In a parts feeder, a tilted disc turns inside a bowl with a gap of only 1.5 mm. The disc's bearing tower leans by 9 degrees. Design the piece between that tower and the level plate below it. At assembly it must let the tower shift sideways until the gap is even.

Measure from the machine's upright axis, with x toward the disc's low side:

- **Plate below:** 260 mm across, with twelve M12 threads on a 230 mm circle, the first at 15 degrees. The tower must also fit when turned in steps of 30 degrees.
- **Tower above:** its base face lies 12 mm over the plate. It has four M8 threads at 0, 90, 180 and 270 degrees on a 142 mm circle, whose centre is at x = -22.3 mm.
- **On the axis:** a 40 mm clevis turns, and needs free passage.

The caps weigh 50 N at most. If a disc bearing seizes, the drive twists the tower with up to 68 N m before it slips. The hall is dry. We build 60 a year.

This piece joins an off-centre, leaning tower to a level plate, and gives the adjustment between them. A flat ring does both. It is laser-cut from 12 mm aluminium 6061, then drilled and countersunk.

The tower's screws come from below, and the ring must slide on the plate, so their heads are sunk. An M8 countersink is 4.5 mm deep and leaves 7.5 mm of metal above it.

The four holes for the M12 bolts are 16 mm wide, so the tower can move 2 mm any way, more than the whole gap of 1.5 mm. They lie 90 degrees apart, so they meet the plate's threads at every step of 30 degrees. With 260 mm outside, 7 mm of metal remains beyond each hole.

The 72 mm bore clears the clevis by 16 mm all round and stops 3.7 mm short of the nearest screw head. A seized bearing puts 68/(4 x 0.115) = 148 N on each bolt, which the clamping holds easily.

The model, in CadQuery:

```python
"""Tower foot. The wide bolt holes let the tower be shifted until the disc's gap is even."""

import cadquery as cq

SUPPORT_D = 260
TOWER_FOOT_T = 12
TOWER_BOLT_AT = 115
TOWER_SCREW_AT = 71
TOWER_SCREW_X = -22.3
CLEAR = {4: 4.5, 5: 5.5, 6: 6.6, 8: 9, 10: 11, 12: 13.5, 16: 17.5, 20: 22}

UNDERSIDE = cq.Plane(origin=(0, 0, 0), xDir=(1, 0, 0), normal=(0, 0, -1))

foot = (
    cq.Workplane("XY")
    .circle(SUPPORT_D / 2)
    .circle(36)
    .polarArray(TOWER_BOLT_AT, 45, 360, 4)
    .circle(16 / 2)
    .extrude(TOWER_FOOT_T)
)

# Holes for ISO 10642 screws.
foot = (
    foot.copyWorkplane(cq.Workplane(UNDERSIDE))
    .center(TOWER_SCREW_X, 0)
    .polarArray(TOWER_SCREW_AT, 0, 360, 4)
    .cskHole(CLEAR[8], 2 * 1.12 * 8, 90)
)

result = foot
```
